Two of these stand on the shaft of a peristaltic pump head and hold three rollers between them, so 6,000 are needed a year. The shaft's seat is 14.04 mm in diameter, and the rollers turn on 3.99 mm dowels, evenly spaced 15.5 mm from the shaft's centre, each of which ends 2.45 mm inside the part; the housing leaves a pocket 39.3 mm across, and there is 3.45 mm along the shaft between the rollers' washers and the shaft bearing. The flattened tube pushes a roller towards the shaft with up to 100 N, shared by both ends of its dowel, the rotor passes 1 N m both ways at up to 100 rpm, and leaked samples or 70% ethanol may wet it.

A flat disc is all that three dowels and a shaft ask for, so it is cut from stainless sheet by laser. Grade 304 stands the leaks. A laser edge is too rough and too loose in size for a press fit, so the bore and the dowel holes are reamed.

The 14 mm bore is 0.04 mm under the shaft's seat, and the 3.96 mm holes are 0.03 mm under the dowels. Both fits hold by pressing alone, which saves screws in a wet, narrow space.

The thickness of 3 mm leaves 0.45 mm to the bearing's side. Each dowel end presses on its hole with 50 / (4 × 2.45) = 5 MPa, which is low.

At 38 mm across, the disc clears its pocket by at least 0.6 mm all round. That leaves only 1.5 mm of metal outside each dowel hole. It is enough because the tube pushes the dowels inward, where 6.5 mm of metal separates them from the bore.

The model, in CadQuery:

```python
"""Rotor disc."""

import cadquery as cq

ROLLERS = 3
ORBIT = 15.5
DISC_D = 38
DISC_T = 3
DISC_BORE = 14
PIN_HOLE = 3.96

result = (
    cq.Workplane("XY")
    .circle(DISC_D / 2)
    .circle(DISC_BORE / 2)
    .polarArray(ORBIT, 90, 360, ROLLERS)
    .circle(PIN_HOLE / 2)
    .extrude(DISC_T)
)
```
